Four M10 cap screws, with heads 16 mm across, hold the die table of a press brake in its channel-shaped base, but crowning must still be able to lift the table by up to 2 mm. Measured from the table's side face, into which each screw is threaded, the base's wall lies between 0.05 and 15 mm away, and the screw passes it in an upright, round-ended slot 14.2 mm wide and 16.2 mm high. Design the part that goes between screw and slot, so that the screw can be tight while the table stays free; it sees grease and mill scale but no pressing force, and we need 600 a year.

A tight screw and a free table go together only if the screw draws up on something longer than the wall is thick. A plain sleeve does that. It is 15.2 mm long and stands on the table, so the screw's head stays 0.2 mm clear of the wall's outer face.

The outside is 14 mm, 0.2 less than the slot, and slides up and down in it with the table. The bore is 10.2 mm for the M10 screw. The 16 mm head still overlaps the slot by 0.9 mm on each side and keeps the table from leaving the wall.

That leaves a section of π/4 x (14² - 10.2²) = 72 mm². But the fillet under the screw's head may be 11.2 mm across, and on a sharp-edged bore the head would ride on the edge and not lie flat. So both ends of the bore have a chamfer of 0.6 mm x 45°, which opens them to 11.4 mm and leaves π/4 x (14² - 11.4²) = 52 mm² there. In mild steel S235 that yields at 52 x 235 = 12 kN, so the screws must be tightened to less than that. The usual 48 N m for an M10 screw of class 8.8 makes nearly 30 kN, and would crush the sleeve until the head clamps the wall. Tighten them to 15 N m, which with greased threads makes about 15 / (0.15 x 0.010) = 10,000 N, or 10 kN. The sleeve is turned from bar and parted off.

The model, in FreeCAD:

```python
"""Table sleeve."""

import FreeCAD as App
import Part
from FreeCAD import Vector

TABLE_SLEEVE = 14
SLEEVE_BORE = 10.2
TABLE_SCREW_GRIP = 15.2
SLEEVE_CHAMFER = 0.6  # clears the fillet under the screw's head

bore = SLEEVE_BORE
outside = TABLE_SLEEVE
high = TABLE_SCREW_GRIP

ring = Part.makeCylinder(outside / 2, high).cut(Part.makeCylinder(bore / 2, high))
mouths = [edge for edge in ring.Edges if isinstance(edge.Curve, Part.Circle) and abs(edge.Curve.Radius - bore / 2) < 0.01]
ring = ring.makeChamfer(SLEEVE_CHAMFER, mouths)  # both ends, so that it fits either way round

result = ring
Part.show(result)
```
